Design the gear that turns a drive through 90° at 1:1 inside an oil-filled robot wrist. It sits on a 12 mm shaft with a 4 mm key that stands 1.5 mm into the hub; measured from the point where the two shaft axes cross, stops on the shaft lie at 21 and 42 mm. It runs at up to 4,300 rpm and passes 6.5 N m at peak, in both directions. The gear is already on its shaft when it enters the housing through a 58 mm bore. Play must be adjustable at assembly. The maker mills with three axes and can lap, and suppliers harden; 750 are needed a year.

The 58 mm bore limits the size. Seventeen teeth of module 3 give 54.4 mm over the tips, which leaves 1.8 mm all round.

At the middle of the 10 mm face the pitch radius is 22 mm, so 6.5 N m makes about 300 N. That is near 35 MPa at the tooth root (300 / (10 × 2.58 × 0.34)). Wear at 11.5 m/s matters more than strength, so the gear is case-hardening steel: turned, its teeth milled, then hardened and lapped with its mate. With equal tooth numbers each tooth always meets the same partner, which keeps a lapped pair matched.

The teeth are straight, as a three-axis cutter can't reach under spiral ones.

The hub is 20 mm long between stops 21 apart. The 0.5 mm left at each end takes shims, and moving leaves from one end to the other sets the play. The bore is 0.03 over size for retaining compound. The key bears 52 MPa: 6,500 / 6 / (14 × 1.5).

The model, in CadQuery:

```python
"""Mitre gear."""

import math
import cadquery as cq

BOND = 0.03  # room for retaining compound, which takes the play out of the keyed hub
KEY_W, KEY_PROUD = 4, 1.8  # DIN 6885-1, for a 12 mm shaft


def polar(radius, angle):
    return radius * math.cos(math.radians(angle)), radius * math.sin(math.radians(angle))


def turn(outline):
    """An outline of (diameter, z), closed along the axis and revolved about it."""
    points = [(0, outline[0][1]), *((d / 2, z) for d, z in outline), (0, outline[-1][1])]
    return cq.Workplane("XZ").polyline(points).close().revolve(360, (0, 0), (0, 1))


BACKLASH = 0.1
PRESSURE = math.radians(20)


def gap_angle(module, teeth, radius):
    """Half the angle of an involute tooth gap at that radius."""
    roll = math.acos(min(module * teeth / 2 * math.cos(PRESSURE) / radius, 1))
    return (math.pi / 2 + BACKLASH / module) / teeth - (math.tan(PRESSURE) - PRESSURE) + math.tan(roll) - roll


MITRE_MODULE, MITRE_TEETH, MITRE_FACE, MITRE_FRONT, MITRE_BACK = 3, 17, 10, 21, 42
SHIM_T = 0.5
HUB_FRONT, HUB_BACK = MITRE_FRONT + SHIM_T, MITRE_BACK - SHIM_T
MITRE_CONE = MITRE_MODULE * MITRE_TEETH / math.sqrt(2)
MITRE_TOE = 1 - MITRE_FACE / MITRE_CONE
MITRE_ADDENDUM, MITRE_DEDENDUM, MITRE_ROOT_R = 2.4, 3.2, 1.5


def on_back_cone(height, share=1.0):
    """(diameter, z) at that height above the pitch cone."""
    return math.sqrt(2) * (MITRE_CONE + height) * share, (MITRE_CONE - height) / math.sqrt(2) * share


def mitre_gap():
    """Half a tooth gap at the heel, as (across, height): three points of the root fillet, then three of the flank."""
    radii = [MITRE_CONE + h for h in (MITRE_ROOT_R - MITRE_DEDENDUM, 0.6, MITRE_ADDENDUM + 0.6)]
    angles = [gap_angle(MITRE_MODULE, MITRE_TEETH * math.sqrt(2), r) for r in radii]
    flank = [(r * math.sin(a), r * math.cos(a) - MITRE_CONE) for r, a in zip(radii, angles)]
    u, h = flank[0][0] - MITRE_ROOT_R, flank[0][1]
    root = [(u + du, h + dh) for du, dh in (polar(MITRE_ROOT_R, a) for a in (-90, -45, 0))]
    return root, flank


def gap_section(share):
    """The whole tooth gap, square to the pitch cone, at that share of the way from apex to heel."""
    root, flank = mitre_gap()
    r0, r1, r2 = [(u * share, h * share) for u, h in root]
    _, f1, f2 = [(u * share, h * share) for u, h in flank]
    return (
        cq.Workplane(cq.Plane(origin=(0, 0, 0), xDir=(0, -1, 0), normal=(1, 0, 1)))
        .workplane(offset=MITRE_CONE * share)
        .moveTo(*r0)
        .threePointArc(r1, r2)
        .threePointArc(f1, f2)
        .lineTo(-f2[0], f2[1])
        .threePointArc((-f1[0], f1[1]), (-r2[0], r2[1]))
        .threePointArc((-r1[0], r1[1]), (-r0[0], r0[1]))
        .close()
        .val()
    )


def mitre_blank(bore):
    toe, heel, back = on_back_cone(MITRE_ADDENDUM, MITRE_TOE), on_back_cone(MITRE_ADDENDUM), on_back_cone(-6)
    dish, collar = toe[0] + 2 * (toe[1] - HUB_FRONT), bore + KEY_W + 1
    return [
        (dish, HUB_FRONT), toe, heel, back,
        (36, back[1]), (36, MITRE_BACK - 2), (collar, MITRE_BACK - 2), (collar, HUB_BACK),
    ]


bore = 12

gap = cq.Solid.makeLoft([gap_section(MITRE_TOE - 0.05), gap_section(1.05)], True)
gear = turn(mitre_blank(bore))
for k in range(MITRE_TEETH):
    gear = gear.cut(gap.rotate(cq.Vector(0, 0, 0), cq.Vector(0, 0, 1), 360 * k / MITRE_TEETH))

# bore with its lead-ins
d, lead = bore + BOND, 0.3
gear = gear.cut(
    turn([(d + 2 * lead, HUB_FRONT), (d, HUB_FRONT + lead), (d, HUB_BACK - lead), (d + 2 * lead, HUB_BACK)])
)

# keyway
gear = gear.cut(
    cq.Workplane("XY", origin=(0, 0, HUB_FRONT))
    .box(bore / 2 + KEY_PROUD, KEY_W, HUB_BACK - HUB_FRONT, centered=(False, True, False))
)

result = gear
```
